Eight nylon tendons, 0.8 mm thick, leave one crank pin for the eight legs of a dancing spider, spread all round. Something must gather them on the pin without letting them wind round it as the crank swings 45° each way, over and over.

The pin's journal is steel, 4.4 mm across and 3.6 mm long. Take its lower end as z = 0. A washer 11 mm across closes it there, and a shoulder 6 mm across closes it at the top. Each tendon is looped and knotted on your part, must be separate from its neighbours, and must not chafe or rub on the washer. Pulls reach 1.9 N a tendon and about 4.4 N net. No oil, since it would soil the stage. Quantity: one.

The part must turn freely on the pin, so that the tendons hold it facing their legs while the crank swings. Acetal runs dry on steel, and 4.4 N over 4.4 x 2.7 mm, the bore's length between its chamfers, is only 0.37 MPa. Being round, it is turned from rod, and the bore is reamed.

The bore is 4.5 mm, which gives 0.1 mm of play. The length is 3.3 mm, so it floats 0.3 mm between washer and shoulder without being pinched.

A flange, 14 mm across and 1.5 mm thick, takes the tendons. Eight 1.5 mm holes lie evenly on a 9.4 mm circle, with 2.1 mm between neighbours. They sit outside the bearing, so no loop can get into it.

The flange stands on a 7.4 mm hub that holds it 1.8 mm above the hub's end. The 0.8 mm loops pass under it without touching the washer. The edges of bore and rim have 0.3 mm chamfers; at the rim this keeps a sharp corner off the line. At the mouths of the eight holes each line bends square under its pull, and sharp mouths would chafe it, so both mouths of every hole have a 0.2 mm chamfer; the hub stands 0.25 mm from the holes and leaves no room for more.

CAD program (FreeCAD, mm):

```python
"""Tendon ring. A flange with a hole for each tendon, on a hub that stands on z = 0."""

import math
import FreeCAD as App
import Part
from FreeCAD import Vector

LEGS = {  # heading from straight ahead, twist of the seat, bend of the upper knee, bend of the lower knee
    "right 1": (-25, 5, 62, 78),
    "right 2": (-76, 10, 51, 94),
    "right 3": (-95, -6, 51, 100),
    "right 4": (-143, -4, 37, 100),
    "left 1": (47, 12, 40, 100),
    "left 2": (65, -1, 62, 107),
    "left 3": (93, -9, 51, 120),
    "left 4": (141, -7, 20, 107),
}
RING, RING_THICK, RING_BORE, RING_HUB, RING_LENGTH, RING_CHAMFER = 14, 1.5, 4.5, 7.4, 3.3, 0.3  # the hub keeps the tendons' loops off the washer
RING_HOLE = 1.5
RING_MOUTH = 0.2  # a chamfer at both mouths of each hole, which spares the tendon; the hub leaves no room for more
RING_CIRCLE = 9.4
RING_AZIMUTHS = [side * (k + 0.5) * 360 / len(LEGS) for side in (-1, 1) for k in range(len(LEGS) // 2)]


def sin(degrees):
    return math.sin(math.radians(degrees))


def cos(degrees):
    return math.cos(math.radians(degrees))


def around(azimuth, radius):
    """A point in plan, counted from straight ahead toward +X."""
    return Vector(radius * sin(azimuth), -radius * cos(azimuth), 0)


def circles(shape, radius):
    """The circular edges of a given radius."""
    return [e for e in shape.Edges if isinstance(e.Curve, Part.Circle) and abs(e.Curve.Radius - radius) < 1e-4]


hub = Part.makeCylinder(RING_HUB / 2, RING_LENGTH - RING_THICK)
flange = Part.makeCylinder(RING / 2, RING_THICK, Vector(0, 0, RING_LENGTH - RING_THICK))
bore = Part.makeCylinder(RING_BORE / 2, RING_LENGTH + 2, Vector(0, 0, -1))
ring = hub.fuse(flange).removeSplitter().cut(bore)
ring = ring.makeChamfer(RING_CHAMFER, circles(ring, RING_BORE / 2) + circles(ring, RING / 2))

holes = [Part.makeCylinder(RING_HOLE / 2, RING_LENGTH + 1, around(azimuth, RING_CIRCLE / 2)) for azimuth in RING_AZIMUTHS]
ring = ring.cut(holes)
ring = ring.makeChamfer(RING_MOUTH, circles(ring, RING_HOLE / 2))

result = ring
Part.show(result)
```
